- The outer half of a rim for a 5.00-12 tractor tyre with a tube.
- Datum: the wheel's axis and its middle plane.
- Other half: a mirrored profile, meeting this one at the middle plane and joined there for good.
- Tyre bead: seat 304 mm across at the flange, sloping 5 degrees; flange face 44.5 mm from the middle plane and 14 mm high.
- The tyre is levered on over the flange, so its bead must find room on the opposite side.
- Wheel disc: a round edge 249.8 mm across, 8 to 17 mm from the middle plane, to be welded inside.
- Load: about 800 N of weight per wheel, and up to 1,250 N of drive at the ground.
- Wet soil; no edge may cut the tube.
- Two per machine, 6,000 a year.

Splitting the rim at its middle lets each half leave a press tool in one direction. Both wheels need one, and 6,000 a year carry the tools. The sheet is 2.5 mm DC01, which draws well: a 405 mm blank, two draws, then the middle is pierced.

The well is 255 mm across outside. From its floor to the far flange is 127.5 + 166 = 293.5 mm, so a 304 mm bead can drop in on one side and pass over the flange on the other. Inside it measures 250 mm, which takes the wheel disc with 0.1 mm to spare all round.

At the middle plane the sheet turns inward to a 220 mm opening. This gives the two halves flat faces to meet on, and stiffens the well. The bends have a middle radius of 5 mm, twice the thickness, and the flange's edge is turned outward.

The model, in FreeCAD:

```python
"""Outer rim half."""

import math
import FreeCAD as App
import Part
from FreeCAD import Vector

Y = Vector(0, 1, 0)
Z = Vector(0, 0, 1)
RIM_T = 2.5
RIM_BEND = 5
RIM = [(110, 1.25), (126.25, 1.25), (126.25, 24), (149.15, 27.5), (150.75, 45.75), (164.75, 45.75), (164.75, 52.5)]


def strip(points, t, radius):
    """The section of a sheet bent along a middle line; radius is that of the middle line."""
    points = [Vector(x, 0, z) for x, z in points]
    start = points[0] + (points[1] - points[0]).normalize().cross(Y) * (t / 2)
    edges = []

    # up the left side, across the end, and back down the other side
    for path in (points, points[::-1]):
        directions = [(b - a).normalize() for a, b in zip(path, path[1:])]
        normals = [d.cross(Y) * (t / 2) for d in directions]
        for i, p in enumerate(path[1:-1]):
            a, b = directions[i], directions[i + 1]
            half_angle = a.getAngle(b) / 2
            setback = radius * math.tan(half_angle)
            bend_start = p - a * setback + normals[i]
            bend_end = p + b * setback + normals[i + 1]
            inward = (b - a).normalize()
            center = p + inward * (radius / math.cos(half_angle))
            bend_middle = center - inward * (bend_start - center).Length
            edges.append(Part.LineSegment(start, bend_start).toShape())
            edges.append(Part.Arc(bend_start, bend_middle, bend_end).toShape())
            start = bend_end
        for end in (path[-1] + normals[-1], path[-1] - normals[-1]):
            edges.append(Part.LineSegment(start, end).toShape())
            start = end
    return Part.Face(Part.Wire(edges))


result = strip(RIM, RIM_T, RIM_BEND).revolve(Vector(0, 0, 0), Z, 360)
Part.show(result)
```
